- Keeps bearings, cams and sprockets apart on 25.01 mm ground shafts, at thirty places in a battery cart.
- Neighbours: inner rings of 25 mm bearings, whose faces reach at least 32.4 mm in diameter.
- At some places a grease seal runs on the ring. The seals are made for a 32 mm shaft and are 4 or 5 mm wide; these shafts turn at under 30 rpm.
- On the wheel axles an M8 screw clamps the whole stack with about 16 kN.
- One ring should serve every place. It must slide on by hand.
- 6,000 a year.

The seals fix the outside at 32 mm, which also stays within the bearings' inner rings. A length of 6 mm gives the widest seal, at 5 mm, a full track and keeps the stacks short.

The bore is 25.1 mm, so the ring slides over the ground seats. It passes axial force, which needs no centring. Where a seal runs on it, it may sit 0.045 mm off centre, and at under 30 rpm the lip follows that. Chamfers of 0.5 mm on all edges leave a face from 26.1 to 31 mm. The bearings' own corners take up to 1.5 mm beside the bore, so at worst the two touch from 28 mm on, over 139 mm². Under 16 kN that is 115 MPa, which C45 takes without hardening.

The ring is turned and parted off from bar, then blackened against rust. At under 30 rpm the turned surface serves the seal lips without grinding.

The part in FreeCAD (millimetres):

```python
"""Spacer ring."""

import FreeCAD as App
import Part
from FreeCAD import Vector

LEAD = 0.5  # lead-in chamfer of bores and shaft ends
SHAFT = 25
SPACER_D, SPACER_L = 32, 6

ring = Part.makeCylinder(SPACER_D / 2, SPACER_L)
bore = Part.makeCylinder((SHAFT + 0.1) / 2, SPACER_L + 2, Vector(0, 0, -1))
piece = ring.cut(bore)

rims = [e for e in piece.Edges if isinstance(e.Curve, Part.Circle)]
result = piece.makeChamfer(LEAD, rims)
Part.show(result)
```
